Needed: the round wall of a chamber in which wafers are rinsed with deionized water and dried in hot nitrogen, 150 a year.

Positions are from the wall's rear end, angles from the top, mm.
- The rear disc and the front ring each enter the wall by a step 223.74 across and 1.5 long; their shoulders are 176.65 apart. Both are welded on.
- Inside, a rotor 190 across turns at up to 3,000 rpm.
- Two pads, 34 × 156 with corners of 3.5, are welded in at 30° either side of the top, centred 88.15 from the rear.
- At the bottom a gutter, 44 wide outside with 2.28 walls, is welded on from the rear end to 112.
- Heating blankets are glued outside; the wall reaches 100 °C.
- It ties the ends together under about 250 N of weight. Gas pressure is negligible.
- It must not rust and must polish smooth.

Welding, hot water and polishing point to 316L. At this volume a rolled sheet with one seam is enough: 2.28 mm thick, 228.6 mm outside and 176.65 mm long. That leaves 0.15 mm round the end steps and 17 mm round the rotor.

Strength doesn't set the wall. 250 N at mid-length of even a 224 mm span gives 14,000 N·mm. The three openings leave a section modulus of about 65,000 mm³ there, so the stress is 0.21 MPa, even without help from the pads and the gutter. The sheet has to stay round and take welds.

The blank is rolled plain and the openings are milled afterwards, because a blank with windows would bend unevenly in the rolls. A plug in each end keeps the tube round in the jaws. The pad openings are 34.3 × 156.3 mm, 0.3 mm over the pads.

The seam runs along the bottom, where the gutter's opening, 39.44 × 112 mm, removes most of it. That opening is as wide as the gutter is inside, so no ledge holds water.

The model, in build123d:

```python
"""Bowl shell. It stands on its rear end, z = 0, with its top toward +y.

BOWL_BACK, BOWL_END and PAD_Z count from a point 236.85 behind the rear end.
"""

from functools import cache
from build123d import *

SHEET = 6.35
GA13 = 2.28
BOWL_BACK = 232
BOWL_END = 412
BOWL_R = 114.3
BOWL_START = BOWL_BACK + SHEET
TROUGH_W = 44
TROUGH_L = 112
WELD_PLAY = 0.3  # of a spigot or pad in its opening
SHELL_STEP = 1.5
SHELL_START, SHELL_L = BOWL_START - SHELL_STEP, BOWL_END - BOWL_START + 2 * SHELL_STEP
PAD_W = 34
PAD_L = 156
PAD_Z = 325
PAD_ANGLE = 30
OPENING_CORNER = 3.5
Y = Vector(0, 1, 0)
Z = Vector(0, 0, 1)
ON_FLOOR = (Align.CENTER, Align.CENTER, Align.MIN)


def both_sides(points):
    """The right half of an outline, completed by its mirror image."""
    return [*points, *[(-p[0], *p[1:]) for p in reversed(points)]]


def outline(points):
    """A polygon through (x, y), or (x, y, corner radius)."""
    with BuildSketch() as sketch:
        Polygon(*[p[:2] for p in points], align=None)
        for p in points:
            if len(p) > 2:
                fillet(sketch.vertices().sort_by_distance((p[0], p[1], 0))[0], p[2])
    return sketch.sketch


def facing(at, way, across=None):
    return Plane(Vector(at), x_dir=across, z_dir=way).location


def boss(places, way, d, length, mode=Mode.ADD):
    with Locations(*[facing(p, way) for p in places]):
        Cylinder(d / 2, length, align=ON_FLOOR, mode=mode)


def drill(places, way, d, depth):
    boss(places, way, d, depth, Mode.SUBTRACT)


def rounded(width, height, r, x=0.0, y=0.0):
    return [(x + i * width / 2, y + j * height / 2, r) for i, j in ((1, 1), (-1, 1), (-1, -1), (1, -1))]


PAD_OPENING = rounded(PAD_W + WELD_PLAY, PAD_L + WELD_PLAY, OPENING_CORNER, 0, PAD_Z - SHELL_START)
TROUGH_OPENING = both_sides([(TROUGH_W / 2 - GA13, -OPENING_CORNER), (TROUGH_W / 2 - GA13, TROUGH_L, OPENING_CORNER)])
SHELL_OPENINGS = {-PAD_ANGLE: PAD_OPENING, PAD_ANGLE: PAD_OPENING, 180: TROUGH_OPENING}


@cache
def make_bowl_shell():
    """Rolled whole; the openings for both manifold pads and the trough are milled in the closed tube."""
    with BuildPart() as part:
        Cylinder(BOWL_R, SHELL_L, align=ON_FLOOR)
        drill([(0, 0, 0)], Z, 2 * (BOWL_R - GA13), SHELL_L)
        for angle, opening in SHELL_OPENINGS.items():
            extrude(Rot(0, 0, angle) * (Plane.XZ * outline(opening)), 2 * BOWL_R, dir=Y.rotate(Axis.Z, angle), mode=Mode.SUBTRACT)
    return part.part


result = make_bowl_shell()
```
